- Closes the free end of a robot's wrist barrel and steadies the tip of the gear shaft inside. One per arm, 400 a year.
- Datum: the barrel's end face, inward positive.
- The barrel is 61 mm across there, with a 47 mm bore. Three M3 threads on a 54 mm circle, at 40°, 160° and 280°.
- The shaft is on the barrel's axis. A ball bearing, 6 × 13 × 5, is pressed on its tip at 21 to 26 mm and must be free to slide 1 mm either way.
- A bevel gear on a crossing shaft reaches out to 30 mm.
- The bevel teeth push with about 21 N round the shaft, and with less across and along it.
- Outside, a cable tie is held by an M3 screw 8 mm off the axis, at 180°.
- Grease inside; visible outside.

The bearing sits deep in the barrel, so the cap carries it on a long boss, 20 mm across. The boss ends at 27 mm, 3 mm short of the crossing gear.

Its 13 mm seat is 7 mm deep for a 5 mm bearing. That leaves the 1 mm of float at each end, so the shaft is located elsewhere and can grow with heat. The wall round the seat is 3.5 mm, plenty for such small forces.

A 46.96 mm spigot, 3 mm long, centres the cap in the barrel. The 5 mm flange matches the barrel's 61 mm and takes the three screws. It closes on liquid sealant, which keeps the grease in.

Flange and spigot together are 8 mm thick. The tie's thread is a blind hole 7 mm deep in them, so no grease leaks out through it.

Everything but the holes is round about one axis. The cap is turned from 6061 bar and painted to suit the arm.

The model, in CadQuery:

```python
"""Wrist cap. z = 0 is the barrel's end face and +z points outward, so the brief's depths are negative here."""

import cadquery as cq

PITCH = {3: 0.5}  # ISO 261 coarse
CLEAR = {3: 3.4}  # ISO 273 medium
FIT = 0.04  # comes off every spigot and shaft that slips into its hole; twice off the large ones
FLOAT = 1  # end room of the ring that slides
LEAD = 0.5  # lead-in chamfer
BEARINGS = {"686": (6, 13, 5)}
RECESS_DEEP = 3
TIES = {"Lead tie": (5.7, 5.7, 8, 5.5)}
WRIST_TIP = 61
WRIST_RIGHT = 41
WRIST_CAP = 5
GEAR_ROOM = 47
TAIL_BEARING, TAIL_BOSS = 15, 20  # the gear shaft's bearing floats in the cap's boss; its place, like WRIST_RIGHT, is measured from the crossing shaft's axis
WRIST_CAP_CIRCLE = 54
WRIST_CAP_START = 40
WRIST_TIE = (-TIES["Lead tie"][2], 0)  # on the cap, its eye on the barrel's axis

end = TAIL_BEARING - FLOAT - WRIST_RIGHT
boss = TAIL_BOSS / 2
spigot = (GEAR_ROOM - FIT) / 2
tip = WRIST_TIP / 2
lead = 0.8
spigot_lead = RECESS_DEEP / 4

# Boss, spigot and flange, with their outside edges chamfered
body = (
    cq.Workplane("XZ")
    .polyline([
        (0, end),
        (boss - lead, end),
        (boss, end + lead),
        (boss, -RECESS_DEEP),
        (spigot - spigot_lead, -RECESS_DEEP),
        (spigot, -RECESS_DEEP + spigot_lead),
        (spigot, 0),
        (tip - lead, 0),
        (tip, lead),
        (tip, WRIST_CAP - lead),
        (tip - lead, WRIST_CAP),
        (0, WRIST_CAP),
    ])
    .close()
    .revolve(360, (0, 0), (0, 1))
)

# Bearing seat with a lead-in at its mouth
body = (
    body.faces("<Z").workplane(origin=(0, 0, 0))
    .hole(BEARINGS["686"][1], BEARINGS["686"][2] + 2 * FLOAT)
    .faces("<Z").edges(cq.selectors.RadiusNthSelector(0))
    .chamfer(LEAD)
)

# Blind tapped hole, drilled two pitches deeper
body = (
    body.faces(">Z").workplane(origin=(0, 0, 0))
    .pushPoints([WRIST_TIE])
    .hole(3, 6)
    .faces(">Z").workplane(origin=(0, 0, 0))
    .pushPoints([WRIST_TIE])
    .hole(3 - PITCH[3], 6 + 2 * PITCH[3])
)

# Clearance holes through what the screws clamp
result = (
    body.faces(">Z").workplane(origin=(0, 0, 0))
    .polarArray(WRIST_CAP_CIRCLE / 2, WRIST_CAP_START, 360, 3)
    .hole(CLEAR[3], WRIST_CAP)
)
```
